This bracket holds the fan motor of an outdoor air-conditioner in front of its coil. Take x right from the cabinet's middle, y back from the front, z up, all in mm.

- The motor's ears seat at y = 165 on four M4 screws, 80 apart each way, about x = -98, z = 290. Its body, 92 across, reaches 20 behind that face.
- Motor and propeller weigh up to 2.5 kg, hang forward of the seat, and run at 900 rpm with 40 W.
- Floor at z = 19, with M5 studs at x = -153 and -43, y = 151.
- The coil behind fills y = 256 to 278 and reaches z = 529. The top cover's underside is at z = 541.
- The cover's rear skirt (inner face y = 289.2) has a screw at x = -98, z = 530.5.
- All the fan's air passes here, with spray.
- 200,000 a year.

A post held only at the floor would carry the motor 271 mm up and let it nod. I tie the bracket at both ends instead. It rises from the studs, passes 7.5 mm over the coil and turns down behind it to the top cover's rear skirt.

It is one piece of 1.5 mm galvanised DX51D, punched and bent in a progressive die. The upright is 170 mm wide with 22.75 mm flanges turned back along both sides, which make it a channel, stiff against the fan's pull and shake.

The motor's body passes through a 96 mm hole. Above and below it, two windows of 126 × 160 mm let air through where the sheet does little work.

The motor's screws and the top cover's screw hold in drawn collars that give 2.8 mm of thread. One more collar, in the right flange, takes a clip for the motor's lead, to keep it away from the blades.

The model, in CadQuery:

```python
"""Motor support."""

import cadquery as cq

D = 290
T = 0.8
PAN_T = 1
BRACKET_T = 1.5
COLLAR_H = 1.3  # of a drawn screw hole
PAN_Z = 18
FLOOR = PAN_Z + PAN_T
SEAM = 520.5
BACK = D - T  # inner face of the top cover's rear skirt
HIGH_Z = 530.5  # screw row
FAN_X, FAN_Z = -98, 290
MOTOR_D = 92
EAR_PITCH = 80
SUPPORT_W, SUPPORT_Y, SUPPORT_TOP = 170, 165, 538
CLIP_REACH = 10.5
SCREW_L = 10
PILOT = 3.6
M5_CLEAR = 6


def pair(middle, pitch):
    return middle - pitch / 2, middle + pitch / 2


def drawn_holes(sheet, face, points):
    """Holes for screws to hold in, each with a collar on the side away from the seat."""
    collars = (
        face.workplane(offset=-BRACKET_T)
        .pushPoints(points)
        .circle((PILOT + BRACKET_T) / 2)
        .extrude(-COLLAR_H)
    )
    pilots = face.pushPoints(points).circle(PILOT / 2).extrude(-SCREW_L)
    return sheet.union(collars).cut(pilots)


y = SUPPORT_Y + BRACKET_T / 2
web = SUPPORT_Y + BRACKET_T  # rear face of the web
left, right = pair(FAN_X, SUPPORT_W)

# Channel with a flange along each side
channel = (
    cq.Workplane("XY", origin=(0, 0, FLOOR + 6))
    .polyline([
        (left, y + 22),
        (left, SUPPORT_Y),
        (right, SUPPORT_Y),
        (right, y + 22),
        (right - BRACKET_T, y + 22),
        (right - BRACKET_T, web),
        (left + BRACKET_T, web),
        (left + BRACKET_T, y + 22),
    ])
    .close()
    .extrude(SUPPORT_TOP - FLOOR - 12)
)
channel = channel.edges("|Z").edges("<<Y[1]").fillet(BRACKET_T)
channel = channel.edges("|Z").edges("<Y").fillet(2 * BRACKET_T)

# Strip with a foot on the pan and an arm to the top cover's rear skirt
strip = (
    cq.Workplane("YZ", origin=(FAN_X, 0, 0))
    .polyline([
        (y - 24, FLOOR),
        (web, FLOOR),
        (web, SUPPORT_TOP - BRACKET_T),
        (BACK - BRACKET_T, SUPPORT_TOP - BRACKET_T),
        (BACK - BRACKET_T, SEAM + 2),
        (BACK, SEAM + 2),
        (BACK, SUPPORT_TOP),
        (SUPPORT_Y, SUPPORT_TOP),
        (SUPPORT_Y, FLOOR + BRACKET_T),
        (y - 24, FLOOR + BRACKET_T),
    ])
    .close()
    .extrude((SUPPORT_W - BRACKET_T - 10) / 2, both=True)
)
bends = [
    (SUPPORT_Y, FLOOR + BRACKET_T, BRACKET_T),
    (web, SUPPORT_TOP - BRACKET_T, BRACKET_T),
    (BACK - BRACKET_T, SUPPORT_TOP - BRACKET_T, BRACKET_T),
    (web, FLOOR, 2 * BRACKET_T),
    (SUPPORT_Y, SUPPORT_TOP, 2 * BRACKET_T),
    (BACK, SUPPORT_TOP, 2 * BRACKET_T),
]
for bend_y, bend_z, radius in bends:
    corner = cq.selectors.NearestToPointSelector((FAN_X, bend_y, bend_z))
    strip = strip.edges("|X").edges(corner).fillet(radius)

support = channel.union(strip)

# Openings for the motor and the air
motor = cq.Workplane("XZ", origin=(FAN_X, SUPPORT_Y, FAN_Z))
windows = (
    motor.pushPoints([(0, -158), (0, 146)])
    .rect(SUPPORT_W - 44, 160)
    .extrude(-BRACKET_T)
    .edges("|Y")
    .fillet(24)
)
support = support.cut(windows).cut(motor.circle(MOTOR_D / 2 + 2).extrude(-BRACKET_T))

# Stud holes in the foot
studs = (
    cq.Workplane("XY", origin=(0, 0, FLOOR + BRACKET_T))
    .pushPoints([(x, SUPPORT_Y - 14) for x in pair(FAN_X, 110)])
    .circle(M5_CLEAR / 2)
    .extrude(-SCREW_L)
)
support = support.cut(studs)

# Screw holes for the motor, the clip of the fan's lead and the top cover
ears = [(x, z) for x in pair(0, EAR_PITCH) for z in pair(0, EAR_PITCH)]
fan_lead = cq.Workplane("YZ", origin=(right, SUPPORT_Y + 22 - CLIP_REACH, 400))
top_rear = cq.Workplane("ZX", origin=(FAN_X, BACK, HIGH_Z))
support = drawn_holes(support, motor, ears)
support = drawn_holes(support, fan_lead, [(0, 0)])
support = drawn_holes(support, top_rear, [(0, 0)])

result = support
```
